Inside a welded steel hull that must survive an internal explosion of 8 bar, the floor has to hang on the spine of the top frame, right across a hatch.

Heights are from the floor's upper face, widths from the hull's middle.
- Spine: underside at +163.5, 40 wide.
- Floor: 8 thick, open to ±85.
- Doubler under the floor: from −8 to −19, open to ±80. A cover closes it from below at −19.
- Drive motors: round, 128 across, with axes at ±150 and +73, running along the hull.
- Electronics leave a slot 22 long along the hull.

Load: the strip of floor that belongs to one tie is 212 × 486 mm. At 0.8 N/mm² it carries 82 kN, of which about five eighths, 52 kN, reach the middle. The hull must stay elastic. It is dry inside and gets painted. We need 400 a year.

The part is a flat link in tension that spreads into a beam over the hatch. A laser cuts that outline from 12 mm S355 plate in one go, and it welds well to the hull.

The stem is 24 wide, so it stands on the 40 mm spine with room for a fillet weld on each side. Its stress is 52,000 / (24 × 12) = 180 MPa.

Below, the feet rest on the floor out to ±114. A tongue 159.8 wide drops between the doubler's edges to −17, so floor and doubler can both be welded to it, and 2 mm stay free above the cover. The beam is 46 deep where it is slimmest between stem and feet. With half the load at the middle of a foot, 48 mm away, it bends with 26,000 × 48 / 4,230 = 295 MPa. At the root of the foot, 29 deep, it is 26,000 × 19.6 / 1,680 = 303. Both lie below the yield of 355.

The shoulders slope down to the feet and pass the motors by 6 mm. Radii of 12 and 20 ease the way into the stem.

CAD program (CadQuery, mm):

```python
"""Hull tie. x runs from the hull's middle, y is the height above the ground: the floor's upper face lies at y = 143."""

import cadquery as cq

TUB_T = 8
HULL_FLOOR = 135
HULL_TOP = 330
BAY_FLOOR = HULL_FLOOR + TUB_T
FRAME_T = 23.5
FRAME_Z = HULL_TOP - FRAME_T
TIE_T = 12


def corner(x, y):
    """The upright edge at a corner of the outline."""
    return cq.selectors.NearestToPointSelector((x, y, TIE_T / 2))


# the right half, mirrored to the left
result = (
    cq.Workplane("XY")
    .polyline([
        (0, 126), (79.9, 126), (79.9, BAY_FLOOR), (114, BAY_FLOOR), (114, 150),
        (95, 172), (49, 172), (12, 212), (12, FRAME_Z), (0, FRAME_Z),
    ])
    .close()
    .extrude(TIE_T)
    .edges(corner(95, 172)).fillet(6)
    .edges(corner(49, 172)).fillet(12)
    .edges(corner(12, 212)).fillet(20)
    .mirror("YZ", union=True)
)
```
